- Fixed half of a hinge under a gripper jaw; a flap swings 66 degrees forward from it.
- Datum: middle of the hinge pin; x outward, y to the rear, z up.
- Jaw plate: front face y = -3, back y = 7, lower edge z = 16. M5 threads (x, z): (-22, 53), (0, 53), (-22, 26), (22, 26). Dowel holes, 5 mm: (-22, 40), (10, 26).
- A 38 mm hole in the jaw, centred at (31, 60), should stay open. A rib ends at z = 67.
- Pin: 8 mm, in two flanged bushes, 10 mm outside and 4.5 mm long in their seat, with 1 mm flanges.
- The flap's fork leaves 14.4 mm for this part and both flanges. The flap's top edge passes 17 mm from the pin.
- Load: 700 N across the pin, any direction.
- 60 a year.

The pin lies behind the jaw's front face and below its edge, so a flat leaf can't reach it. I mill one piece from 6061-T6: a plate 58 mm wide and 12 mm thick on the jaw, with a tongue that drops and reaches back under the edge, 0.5 mm clear.

The tongue is 12 mm wide. With two flanges that makes 14 mm and leaves 0.2 mm a side in the fork. At 700 N the bushes see 700 / (8 x 11) = 8 MPa, and at least 4 mm of metal surrounds their bore.

The tongue's lower edges are rounded to 8 mm. A square front corner would stand 18.6 mm from the pin and strike the flap's edge at 17 mm; rounded, it stays within 15.6 mm.

The outer top corner is cut off by 23 mm, which leaves the jaw's hole all but clear. Two dowels pressed in from the back set the pin's line, so the screws only clamp.

The model, in FreeCAD:

```python
"""Right upper leaf."""

import math

import FreeCAD as App
import Part
from FreeCAD import Vector

FRONT = Vector(0, -1, 0)
REAR = Vector(0, 1, 0)
LEFT = Vector(-1, 0, 0)
RIGHT = Vector(1, 0, 0)
CLEARANCE = {4: 4.5, 5: 5.5, 6: 6.6, 8: 9, 10: 11}
COUNTERBORE = {4: 8, 5: 10, 6: 11, 8: 15, 10: 18}
SINK = {4: 5, 5: 5.4, 6: 6.4, 8: 8.4, 10: 10.4}
LEAD_IN = 0.5
DOWEL_D = 5
DOWEL_L = 16
REAM_STOCK = 0.2
REAM_RUN_OUT = 1
DOWEL_TIGHT, DOWEL_SLIP = 4.98, 5.03  # reamers: an m6 dowel is pressed into the first hole, and has 0.02 to 0.04 of play in the second
BASE_T = 20
JAW_Y = -135
PLATE_T = 10
SEAT_DEPTH = 2
RAIL_Z = SEAT_DEPTH - BASE_T
BLOCK_H = 36
CARRIAGE_Z = RAIL_Z - BLOCK_H
HINGE_Y = -132
HINGE_Z = -354
BUSH_OD = 10
TONGUE_W = 12
TONGUE_DROP = 11
KNUCKLE_T = 18
KNUCKLE_R = 8
CORNER_R = 3.5
LEAF_T, LEAF_W, LEAF_TOP, LEAF_BOTTOM, LEAF_CLIP = 12, 58, 60, 12, 23
LEAF_FACE = JAW_Y - LEAF_T - HINGE_Y
LEAF_SCREWS = [(-22, 53), (0, 53), (-22, 26), (22, 26)]  # outward and upward from the pin's middle
LEAF_DOWELS = [(-22, 40), (10, 26)]  # blind from the back: they put both hinges on one axis
JAW_Z, JAW_H = CARRIAGE_Z - PLATE_T, 274
TONGUE_TOP = JAW_Z - JAW_H - HINGE_Z - 0.5  # the hinges' tongues reach back under the jaw


def upper_leaf_outline(hand):
    """Counter-clockwise from the front; hand is 1 for the right leaf and -1 for the left."""
    w, t = LEAF_W / 2, TONGUE_W / 2
    corners = [(-t, -TONGUE_DROP), (t, -TONGUE_DROP), (t, LEAF_BOTTOM, CORNER_R), (w, LEAF_BOTTOM, 1), (w, LEAF_TOP - LEAF_CLIP),
               (w - LEAF_CLIP, LEAF_TOP), (-w, LEAF_TOP, 1), (-w, LEAF_BOTTOM, 1), (-t, LEAF_BOTTOM, CORNER_R)]
    return [(hand * x, *rest) for x, *rest in corners[::hand]]


def upper_leaf_screws(hand):
    return [Vector(hand * x, LEAF_FACE, z) for x, z in LEAF_SCREWS]


def upper_leaf_dowels(hand):
    return [Vector(hand * x, LEAF_FACE + LEAF_T, z) for x, z in LEAF_DOWELS]


def outline(corners, y):
    """A face at y through corners (x, z); a third number rounds that corner."""
    points = [Vector(c[0], y, c[1]) for c in corners]
    bends = []  # each corner's point, or the start, middle and end of its arc
    for i, (point, corner) in enumerate(zip(points, corners)):
        if len(corner) < 3:
            bends.append([point])
            continue
        radius = corner[2]
        back = (points[i - 1] - point).normalize()
        ahead = (points[(i + 1) % len(points)] - point).normalize()
        half = back.getAngle(ahead) / 2
        length = radius / math.tan(half)
        middle = point + (back + ahead).normalize() * (radius / math.sin(half) - radius)
        bends.append([point + back * length, middle, point + ahead * length])
    edges = []
    for i, bend in enumerate(bends):
        edges.append(Part.LineSegment(bends[i - 1][-1], bend[0]).toShape())
        if len(bend) == 3:
            edges.append(Part.Arc(*bend).toShape())
    return Part.Face(Part.Wire(edges))


def drilled(body, points, normal, d, depth):
    return body.cut([Part.makeCylinder(d / 2, depth, p, normal * -1) for p in points])


def counterbored(body, points, normal, thread, depth):
    body = drilled(body, points, normal, CLEARANCE[thread], depth)
    return drilled(body, points, normal, COUNTERBORE[thread], SINK[thread])


def lead_in(body, points, normal, d, size=LEAD_IN):
    return body.cut([Part.makeCone(d / 2 + size, d / 2, size, p, normal * -1) for p in points])


def dowel_holes(body, points, normal, depth, d=DOWEL_SLIP, run_out=REAM_RUN_OUT):
    """Reamed; a machine reamer leaves the drill's last millimetre."""
    body = drilled(body, points, normal, d, depth)
    body = drilled(body, points, normal, DOWEL_D - REAM_STOCK, depth + run_out)
    return lead_in(body, points, normal, d)


def pin_hole(body, d, width):
    """Reamed H7 along x, through the origin."""
    body = drilled(body, [Vector(width / 2, 0, 0)], RIGHT, d, width)
    body = lead_in(body, [Vector(width / 2, 0, 0)], RIGHT, d)
    return lead_in(body, [Vector(-width / 2, 0, 0)], LEFT, d)


def upper_leaf(hand):
    leaf = outline(upper_leaf_outline(hand), LEAF_FACE).extrude(REAR * LEAF_T)
    tongue = Part.makeBox(TONGUE_W, KNUCKLE_T / 2 - LEAF_FACE, TONGUE_DROP + TONGUE_TOP,
                          Vector(-TONGUE_W / 2, LEAF_FACE, -TONGUE_DROP))
    leaf = leaf.fuse(tongue).removeSplitter()
    # the tongue's two lowest edges along x
    lowest = [e for e in leaf.Edges
              if abs(e.CenterOfMass.z + TONGUE_DROP) < 1e-4 and abs(e.CenterOfMass.x) < 1e-4]
    leaf = leaf.makeFillet(KNUCKLE_R, lowest)
    leaf = counterbored(leaf, upper_leaf_screws(hand), FRONT, 5, LEAF_T)
    leaf = dowel_holes(leaf, upper_leaf_dowels(hand), REAR, DOWEL_L / 2, DOWEL_TIGHT)
    return pin_hole(leaf, BUSH_OD, TONGUE_W)


result = upper_leaf(1)
Part.show(result)
```
